Please draw the cover for a ball screw's bearing housing. It has two jobs: to clamp the outer rings of a bearing pair, and to keep abrasive dust out.

Take the housing's face as datum. The bore is 42 mm and the first outer ring lies 4 mm below the face. Four M4 threads are on a 51 circle, at 45° to the vertical. A 25 mm spacer turns in the middle, and a 25 x 35 x 5 shaft seal is to run on it.

In front, a 36 mm lock nut turns with the screw; its near face is 7 mm from the datum. A carriage passes 33 mm above the screw's axis. Thrust on the cover reaches about 5 kN when the axis runs into its far stop. We need 400 a year.

Clamping comes first. The spigot is 4.5 mm long and the ring lies 4 mm deep, so the flange stays 0.5 mm off the housing and the four M4 screws press on the bearings. At 5 kN each screw takes 1.25 kN. With a shorter spigot the flange could seat first and leave the rings loose.

The part is round, so it is turned from 6061-T6, then drilled and black anodised. The spigot is 41.96 mm in diameter and slides into the 42 mm bore.

The seal is pressed in from the bearing side, into a 35 mm seat 5.5 mm deep. It therefore shares the spigot's length, and the whole cover is only 10 mm thick. That leaves 1 mm to the turning lock nut. A 27 mm hole clears the spacer by 1 mm all round. The 60 mm flange stays 3 mm under the carriage.

CAD program (CadQuery, mm):

```python
"""Bearing cover. Z = 0 is the flange's inner face, 0.5 mm in front of the housing's face; Z points away from the bearings."""

import math
import cadquery as cq

CLEARANCE = {3: 3.4, 4: 4.5, 5: 5.5, 6: 6.6, 8: 9}
LEAD_IN = 0.5
BEARING_D = 42
SEAL_D = 35
SEAL_SEAT = 5.5
SEAL_LIP_D = 27
SPIGOT_L, SPIGOT_D, COVER_T, COVER_D, COVER_PCD = 4.5, BEARING_D - 0.04, 5.5, 60, 51
COVER_HOLES = [(COVER_PCD / 2 * math.cos(math.radians(a)), COVER_PCD / 2 * math.sin(math.radians(a))) for a in (45, 135, 225, 315)]

cover = (
    cq.Workplane("XY")
    .circle(COVER_D / 2)
    .extrude(COVER_T)
    .faces("<Z")
    .workplane()
    .circle(SPIGOT_D / 2)
    .extrude(SPIGOT_L)
    .faces("<Z or >Z")
    .edges()
    .chamfer(LEAD_IN)
    .faces("<Z")
    .workplane()
    .cskHole(SEAL_D, SEAL_D + 2 * LEAD_IN, 90, depth=SEAL_SEAT)
    .faces(">Z")
    .workplane()
    .hole(SEAL_LIP_D)
    .faces(">Z")
    .workplane()
    .pushPoints(COVER_HOLES)
    .hole(CLEARANCE[4])
)

result = cover
```
